An M8 bolt clamps a glass-filled polyamide jaw with 9 to 15 kN, and its head needs something to bear on. Please design that piece; we need 200,000 a year.

The jaw's top is an arc of 27 mm radius, about 24 mm wide along the arc's axis. A bolt slot 8.9 mm wide and 27 mm long runs across it, in the direction of the curve, and the jaw rocks under the bolt by up to 22°. The bolt's steel head is a hexagon 12 mm across flats. A plastic cover over the head has a lip of 21.6 mm diameter, which should hide the piece from above. The joint stands outdoors in rain.

On its own, the 12 mm head would overlap the slot by only about 1.5 mm on each side and crush the plastic there. A washer of 20.5 mm diameter widens each strip to nearly 6 mm and still hides under the 21.6 mm lip.

It is flat, so on the arched jaw it first touches along a line and then beds in. Sunk by 0.5 mm, it bears on a chord of 2 x √(2 x 27 x 0.5) = 10.4 mm. That gives about 110 mm² and 83 MPa at 9 kN. This is high for polyamide, and at 15 kN the washer sinks deeper, so creep needs a test.

The washer has to bridge the slot without dishing, so it is 2.5 mm thick, in C45 steel that is hardened to 300 to 370 HV and then zinc plated against rain. Much harder steel can take up hydrogen in the plating bath and crack later under the bolt's load. The 8.4 mm bore clears the M8 shank.

One stroke of a compound die makes both hole and rim, and a bore more than three times the thickness is easy to pierce.

The part in FreeCAD (millimetres):

```python
"""Washer."""

import FreeCAD as App
import Part
from FreeCAD import Vector

WASHER_D, WASHER_BORE, WASHER_T = 20.5, 8.4, 2.5

washer = Part.makeCylinder(WASHER_D / 2, WASHER_T)
washer = washer.cut(Part.makeCylinder(WASHER_BORE / 2, WASHER_T))

result = washer
Part.show(result)
```
